A robot's mast is a square tube that slides up and down in a square column. At the column's mouth, each wall needs a pad to guide the tube.

- Datum: the column's top edge, on the wall's centre line
- The gap from column wall to tube is 14.3 mm. A shim of about 0.9 mm goes behind the pad and is picked to leave 0.1 to 0.2 mm of play.
- The wall is 4.8 mm thick, with two 5.5 mm holes, 45 mm to each side and 18 mm below the edge. They can be reached only from outside.
- The tube is hard-anodised aluminium, flat for 62 mm to each side
- 510 mm of travel at 25 mm/s, without grease
- Up to 1600 N on one pad, with the mast up: 300 N sideways at the head, 802 mm above the holes, while the tube's lower pads are only 184 mm below them
- Pads are dropped in from above with the tube in place and its cap still off, so nothing is in their way; once fitted, the cap comes down to 50 mm above the edge
- 200 a year

Running dry on hard anodising calls for a plastic that slides by itself and takes up little water, so the pad is acetal, milled from a block.

It is 120 mm wide, just inside the tube's flat, and 60 mm high. Spread over that face, 1600 N is only 0.22 MPa, so wear is slow and the play lasts.

The pad is 13.2 mm thick. With a 0.91 mm shim it leaves 0.18 mm to the tube.

Since the screws come from outside, the pad itself carries two M5 threads, 90 mm apart. A 16 mm screw passes wall and shim and ends almost 3 mm short of the sliding face, so no metal can reach the tube.

The holes sit at mid-height, so the pad stands 12 mm above the column's edge. That gives the fitter something to hold while lowering it into a gap barely wider than itself. The corners have a 4 mm radius.

The part in build123d (millimetres):

```python
"""Mouth pad. Its origin is the middle of the sliding face, 18 mm below the column's top edge; y points up, z towards the column's wall."""

from math import cos, radians, sin
from build123d import *

PITCH = {3: 0.5, 4: 0.7, 5: 0.8, 6: 1, 8: 1.25, 10: 1.5}
MOUTH_PAD = (120, 45, 1382, (0, 0, 0, 0), 60)
PAD_THICK = 13.2
DOWN = (Align.CENTER, Align.CENTER, Align.MAX)
FACING = {"+z": ((1, 0, 0), (0, 0, 1)), "-z": ((1, 0, 0), (0, 0, -1)), "-y": ((1, 0, 0), (0, -1, 0)), "+y": ((-1, 0, 0), (0, 1, 0)), "+x": ((0, 1, 0), (1, 0, 0)), "-x": ((0, -1, 0), (-1, 0, 0))}


def at(x=0, y=0, z=0, way="+z"):
    """A place whose z points that way; on an upright face its y points up."""
    return Plane((x, y, z), *FACING[way]).location


def on(face, points, z=0):
    """Places at the points of a face, z above it."""
    return [face * Pos(u, v, z) for u, v in points]


def top(points, z):
    return on(at(), points, z)


def ring(pcd, count, start=0, centre=(0, 0)):
    return [(centre[0] + pcd / 2 * cos(radians(start + 360 * k / count)), centre[1] + pcd / 2 * sin(radians(start + 360 * k / count))) for k in range(count)]


def pair(half, centre=(0, 0), upright=False):
    return ring(2 * half, 2, 90 * upright, centre)


def drilled(places, d, depth):
    with Locations(*places):
        Cylinder(d / 2, depth, align=DOWN, mode=Mode.SUBTRACT)


def tapped(places, m, depth, blind=False, run_out=3):
    """Threads at their major diameter; a blind one has its core drilled some pitches deeper."""
    drilled(places, m, depth)
    if blind:
        drilled(places, round(m - PITCH[m], 1), depth + run_out * PITCH[m])


def pad_blank(pad, thickness):
    """Gives the places of its two holes."""
    with BuildSketch() as sketch:
        RectangleRounded(pad[0], pad[4], 4)
    extrude(sketch.sketch, thickness)
    return top(pair(pad[1]), thickness)


with BuildPart() as part:
    tapped(pad_blank(MOUTH_PAD, PAD_THICK), 5, PAD_THICK)

result = part.part
```
